We need the seal between a drone's canopy and its central body. It keeps hose-down water and spray off the electronics (IP65).

It sits on a flat moulded rim, 2.4 mm wide on top. The rim's centre line runs 11 mm inside the canopy's outline, which measures 282 × 351 mm with a round nose and tail and slightly waisted sides. Above the rim, the underside of the canopy leaves about 4.5 mm, and that varies a little round the loop because the crown is curved. The canopy is a 2 mm plastic shell held by only four M3 screws in its sides, so it can't press hard. It comes off for repairs and goes back on the same seal. 300 a year.

The shell is thin and has four screws, so the seal must close a varying gap with little force. That points to soft foam and away from solid rubber. The foam must be closed-cell, such as soft EPDM sponge: squeezed by only a quarter, open cells would soak up water and let it through.

I make it 6 mm thick. In a gap of 4.5 mm it is squeezed by a quarter, which leaves some travel for the places where the crown stands higher. It is 4 mm wide, centred on the rim, so it overhangs the 2.4 mm land by 0.8 mm each side and still covers it if laid slightly off line. Adhesive tape under it holds it to the rim, so that it stays in place when the canopy comes off.

The shape is one closed loop, 264 mm across the outside, following the canopy's outline. With no joint there is no butt end to leak. A steel-rule die cuts it from sheet in one stroke, and the die is cheap enough for 300 a year. It has no holes, because no screw passes through the rim.

The part in build123d (millimetres):

```python
"""Canopy gasket."""

import functools
from build123d import *

PLAN = [(0, 179), (53, 163.5), (115, 127.5), (141, 90), (141, 68), (131, 36)]  # a quarter of the outline
PLAN_ROUND, END_ROUND = 20, 80  # the corners of its sides, and of its nose and tail
RIM_INSET = 11
GASKET_T = 6
GASKET_W = 4


def both_sides(half):
    """A closed outline from its half at x >= 0."""
    return half + [(-x, y) for x, y in reversed(half) if x]


def four_quarters(quarter):
    return both_sides(quarter + [(x, -y) for x, y in reversed(quarter) if y])


def outline(points, inset=0.0, radius=0.0):
    """A polygon, with round corners if a radius is given, moved inward by inset."""
    turning = sum(a[0] * b[1] - a[1] * b[0] for a, b in zip(points, points[1:] + points[:1]))
    with BuildSketch() as shape:
        Polygon(*(points if turning > 0 else points[::-1]), align=None)
        if radius:
            fillet(shape.vertices(), radius)
        if inset:
            offset(amount=-inset, kind=Kind.INTERSECTION)
    return shape.sketch


@functools.cache
def plan(inset):
    """The canopy's outline, moved in by inset."""
    with BuildSketch() as shape:
        add(outline(four_quarters(PLAN)))
        fillet([v for v in shape.vertices() if abs(v.X) < PLAN[1][0] + 1], END_ROUND)
        fillet([v for v in shape.vertices() if abs(v.X) > PLAN[2][0] - 1], PLAN_ROUND)
        if inset:
            offset(amount=-inset, kind=Kind.INTERSECTION)
    return shape.sketch


with BuildPart() as gasket:
    with BuildSketch():
        add(plan(RIM_INSET - GASKET_W / 2))
        add(plan(RIM_INSET + GASKET_W / 2), mode=Mode.SUBTRACT)
    extrude(amount=GASKET_T)

result = gasket.part
```
